A tiny acetal prop in a prosthetic finger has to rest in its back position until something pushes it forward. I need the spring that keeps it there; 400 a year.

Prop and spring share a 2 mm pin. Beside the prop's recessed face the hollow leaves 1.6 mm along the pin, at its mouth and at its floor; round the pin itself its wall is undercut and stands further off. The prop has a flat 1.3 mm from the pin's axis for one leg, at 76° to the finger's length when at rest. The other leg can stand on the hollow's floor, 3.8 mm below the axis. In use the prop turns about 27° forward from rest, at most 38°.

The prop's own weight makes less than 0.01 N mm, yet a jolt must not move it. Above 1 N mm the spring would hinder the finger's return. It gets damp, and must last 200,000 strokes.

The torque wanted lies between the prop's 0.01 N mm and the limit of 1, so I aim for about 0.2 at rest. A torsion coil on the pin needs no room of its own.

It is bent from 0.2 mm stainless spring wire: a little over four turns on a mean diameter of 2.4 mm, which leaves 0.2 mm over the pin. The rate is E·I / length = 185,000 × 0.0000785 / 31.5 = 0.46 N mm per radian. Wound up by 25° it gives 0.2 N mm, and 0.4 after the prop has turned 27°. The wire then sees about 540 MPa, low for spring wire.

With a pitch of 0.22 mm the turns lie almost closed and take 1.1 mm of the 1.6 along the pin. One leg, 3 mm long, lies along the prop's flat. The other is 4.2 mm long and slopes down until its tip stands on the floor, so neither needs a hole or a hook.

The spring is bent with 118 + 25 = 143° between its legs: bent to the 118° that they have when fitted, it would have no torque at rest. The program draws it as fitted, wound up between the prop's flat and the floor, and its heading gives the angle to bend.

The part in CadQuery (millimetres):

```python
"""Prop spring. A torsion spring on the prop's pin: it holds the prop back until it is pushed forward.

Drawn as fitted, with the prop at rest and the spring wound up by 25°, which leaves 118° between its legs. Bend it with 143° between them.
The origin is on the pin's axis, in the middle of the prop and 2.5 mm from its recessed face; x runs toward the fingertip, z toward the finger's back."""

import math
import cadquery as cq

PROP_W = 7.8
PROP_SWING = 18
PROP_SPARE = 10  # more swing at each end, so that the prop never stops the finger
PROP_REST = PROP_SWING / 2 + PROP_SPARE  # its spring holds it back so far, on a corner of its foot
PROP_WIRE = 0.2
PROP_COIL_D = 2.4
PROP_COILS = 4
PROP_COIL_PITCH = 0.22
PROP_LEGS, PROP_LEG_ANGLES, PROP_REBATE = (3, 4.2), (57, -42), 1.4  # one leg lies in a rebate of the prop, the other stands on the floor


def polar(radius, angle):
    return radius * complex(math.cos(math.radians(angle)), math.sin(math.radians(angle)))


def at(point, y=0):
    return cq.Vector(point.real, y, point.imag)


PROP_LEG_WAY = polar(1, PROP_LEG_ANGLES[0] + PROP_REST)
PROP_WOUND = PROP_COILS + 0.5 - (PROP_LEG_ANGLES[0] + PROP_REST - PROP_LEG_ANGLES[1]) / 360
PROP_COIL_Y = PROP_W / 2 - PROP_REBATE + PROP_WIRE
PROP_LEG_TIPS = (at(PROP_LEG_WAY * (PROP_LEGS[0] + PROP_COIL_D / 2 * 1j), PROP_COIL_Y),
                 at(polar(1, PROP_LEG_ANGLES[1]) * (PROP_LEGS[1] - PROP_COIL_D / 2 * 1j), PROP_COIL_Y + PROP_COIL_PITCH * PROP_WOUND))


def spaced(start, end, count):
    return [start + (end - start) * k / count for k in range(count + 1)]


turns = spaced(0, PROP_WOUND, 40)
points = [at(PROP_LEG_WAY * polar(PROP_COIL_D / 2, 90 + 360 * turn), PROP_COIL_Y + PROP_COIL_PITCH * turn) for turn in turns]
start, end = PROP_LEG_TIPS
coil = cq.Edge.makeSpline(
    points,
    tangents=[(points[0] - start).normalized(), (end - points[-1]).normalized()],
    parameters=[math.pi * PROP_COIL_D * turn for turn in turns],
    scale=False,
)
path = cq.Wire.assembleEdges([cq.Edge.makeLine(start, points[0]), coil, cq.Edge.makeLine(points[-1], end)])

result = (
    cq.Workplane(cq.Plane(origin=start, normal=points[0] - start))
    .circle(PROP_WIRE / 2)
    .sweep(cq.Workplane(obj=path), transition="transformed")
)
```
